- Holds a panel-latch connector upright on a sheet-metal bracket, so that a cable can be plugged in with one hand.
- Datum: the corner where the bracket's shelf meets its upright lug; x along the lug, y up, z away from the shelf through the lug.
- Lug: 1.5 mm sheet, 15 mm high, with a 1.5 mm inside bend radius. One M4 × 8 screw with a 1.2 mm washer comes through it at x = 8, y = 11.3 mm.
- Connector: 8 mm wide, 6.4 mm high and 14 mm long to its shoulder. It latches in a panel 2 mm thick, through a window 6.8 × 4.4 mm with 1 mm corners, and lies beside the post, level with the top of the shelf.
- Plug force: 20 N along x.
- 400 a year.

The connector needs a 2 mm panel across its axis, and the lug offers a face along it. An L-shaped block joins the two: a body 16 × 15 × 6 mm against the lug, with a thin wing at one end.

The body's 6 mm thickness takes the 5.3 mm of screw left after washer and sheet. A 1.2 mm chamfer along its lower edge makes room for the bend, to within 0.03 mm. Resting on the shelf, the block cannot turn about its single screw.

The wing is 2 mm thick, 6.4 mm high and reaches out 9 mm, just past the connector. Beside the window only 2 × 1 mm of height remains, so I check it there: 20 × 3.4 / (2 × 2² / 6) = 51 MPa, well within 6061-T6.

It is milled from bar and anodised: outline and thread from one side, then the back with its wing, then the window.

CAD program (FreeCAD, mm):

```python
"""Post. Lies as it is milled: x along the bracket's lug, y up, z toward the lug."""

import FreeCAD as App
import Part
from FreeCAD import Vector

POST_L = 16
POST_W, POST_H, POST_THREAD, POST_SCREW_Z, POST_CHAMFER = 6, 15, 4, 11.3, 1.2
PLUG_W, PLUG_H = 8, 6.4
PANEL_W, PANEL_H, PANEL_T, WINDOW_W, WINDOW_H, WINDOW_R = 9, PLUG_H, 2, 6.8, 4.4, 1  # the connector latches in this wing of the post

post = Part.makeBox(POST_L, POST_H, POST_W, Vector(0, 0, -POST_W))
bend_edges = [e for e in post.Edges if e.CenterOfMass.isEqual(Vector(POST_L / 2, 0, 0), 1e-4)]
post = post.makeChamfer(POST_CHAMFER, bend_edges)  # clears the lug's bend
post = post.cut(Part.makeCylinder(POST_THREAD / 2, POST_W + 2, Vector(POST_L / 2, POST_SCREW_Z, -POST_W - 1)))

panel = Part.makeBox(PANEL_T, PANEL_H, PANEL_W, Vector(POST_L - PANEL_T, 0, -POST_W - PANEL_W))
window = Part.makeBox(
    PANEL_T, WINDOW_H, WINDOW_W,
    Vector(POST_L - PANEL_T, PLUG_H / 2 - WINDOW_H / 2, -POST_W - PLUG_W / 2 - WINDOW_W / 2),
)
window = window.makeFillet(WINDOW_R, [e for e in window.Edges if e.BoundBox.XLength > PANEL_T / 2])

result = post.fuse(panel.cut(window)).removeSplitter()
Part.show(result)
```
